Customers screw their suction pipe into this piece, the upward-facing G1 1/4 female port on top of a vacuum pump. Its underside, the datum, closes a 30 mm thick valve housing: it covers an O-ring groove from 57 to 65 mm diameter, holds down a 49.6 mm mesh disc, and is drawn on by M6 screws into threads 11 mm deep in the cylinder under the housing, on a 58 mm square. The pump's sheet cover must come off with this piece in place, so its roof, whose opening starts 41 mm from the axis at the front and sides, slides forward until 38 mm is left at the back, rises past, then moves away with its underside 32 mm above the datum; 1,500 a year are needed, for air and water vapour under vacuum.

The piece needs a deep pipe thread, a flat sealing face and an outline that the cover can pass. Gravity die casting in aluminium gives the outline and a cored port. The sealing face and thread are then turned together, so they are square to each other.

- **Outline.** 75 mm square, which leaves about half a millimetre at the back as the cover rises.
- **Height.** 29 mm, so the raised roof passes 3 mm above it.
- **Port.** G1 1/4 runs right through. A 54 mm boss leaves 6 mm of metal round it at the top. Below, the port is narrower than the mesh, so a 4 mm rim holds the mesh down.
- **Corners.** They are cut down to 16 mm for the screw heads. M6 × 55 screws then reach 55 − 16 − 30 = 9 mm into the cylinder; from the full 24 mm they would reach 1 mm. The cuts are open outward, with a 7 mm radius round each 10 mm head.

The model, in build123d:

```python
"""Inlet flange."""

from collections import namedtuple
from build123d import *

Z = Vector(0, 0, 1)
Holes = namedtuple("Holes", "at out depth d pitch", defaults=[0])  # mouths, and the way they face; tapped if they have a pitch


def square(side):
    return [(i * side / 2, j * side / 2) for i in (-1, 1) for j in (-1, 1)]


def level(z, points=((0, 0),)):
    return [(x, y, z) for x, y in points]


PORT = (41.91, 2.309)
DIE_DRAFT = 2
DIE_STOCK = 1.5
INLET_W, INLET_R, INLET_H, INLET_BOSS, INLET_TOP, INLET_SEAT, CORNER_R = 75, 6, 24, 54, 29, 16, 7
INLET_BOLTS, PORT_CORE = square(58), 36
FLANGE_BOLTS = Holes(level(INLET_SEAT, INLET_BOLTS), Z, INLET_SEAT, 6.6)


def facing(at, out, x=None):
    return Location(Plane(at, x_dir=x, z_dir=out))


def mouths(place, holes, lift=0):
    """The place of each hole's mouth on a placed piece."""
    return [place * facing(at, holes.out) * Pos(0, 0, lift) for at in holes.at]


def rod(d, z0, z1, mode=Mode.ADD):
    with Locations((0, 0, (z0 + z1) / 2)):
        Cylinder(d / 2, abs(z1 - z0), mode=mode)


def bore(d, z0, z1):
    rod(d, z0, z1, Mode.SUBTRACT)


def drill(*sets):
    for holes in sets:
        with Locations(*mouths(Pos(), holes)):
            bore(holes.d, 0, -holes.depth)
            if holes.pitch:
                bore(holes.d - holes.pitch, 0, -holes.depth - 2 * holes.pitch)


def mill_off(x=(-500, 500), y=(-500, 500), z=(-500, 500)):
    with Locations(tuple(sum(span) / 2 for span in (x, y, z))):
        Box(*(abs(b - a) for a, b in (x, y, z)), mode=Mode.SUBTRACT)


def face_to(z0, z1):
    mill_off(z=(-500, z0))
    mill_off(z=(z1, 500))


def flat_at(part, z):
    return part.faces().filter_by(Plane.XY).filter_by_position(Axis.Z, z - 0.01, z + 0.01).sort_by(SortBy.AREA)[-1]


def blend_roots(r, *faces):
    """Fillets the foot of all that stands on these faces."""
    fillet([edge for face in faces for wire in face.inner_wires() for edge in wire.edges()], r)


def port_casting(side, corner, height, boss, top, bevel=0):
    """A square flange with a round boss, cored for a G1 1/4 port."""
    with BuildPart() as p:
        with BuildSketch(Plane.XY.offset(-DIE_STOCK)):
            RectangleRounded(side, side, corner)
        extrude(amount=height + DIE_STOCK, taper=DIE_DRAFT)
        if bevel:
            chamfer(flat_at(p, height).edges(), bevel)
        with BuildSketch(Plane.XY.offset(height)):
            Circle(boss / 2)
        extrude(amount=top + DIE_STOCK - height, taper=DIE_DRAFT)
        blend_roots(2, flat_at(p, height))
        with BuildSketch(Plane.XY.offset(-DIE_STOCK)):
            Circle(PORT_CORE / 2)
        extrude(amount=top + 2 * DIE_STOCK, taper=DIE_DRAFT, mode=Mode.SUBTRACT)
    return p.part


def inlet_flange_casting():
    return port_casting(INLET_W, INLET_R, INLET_H, INLET_BOSS, INLET_TOP, bevel=3)


with BuildPart() as p:
    add(inlet_flange_casting())
    face_to(0, INLET_TOP)
    bore(PORT[0], 0, INLET_TOP)  # G1 1/4 inlet
    with BuildSketch(Plane.XY.offset(INLET_SEAT)):  # open corners for the screw heads
        with Locations(*square(2 * INLET_BOLTS[-1][0] + 2 * CORNER_R)):
            RectangleRounded(4 * CORNER_R, 4 * CORNER_R, CORNER_R)
    extrude(amount=INLET_H, mode=Mode.SUBTRACT)
    drill(FLANGE_BOLTS)

result = p.part
```
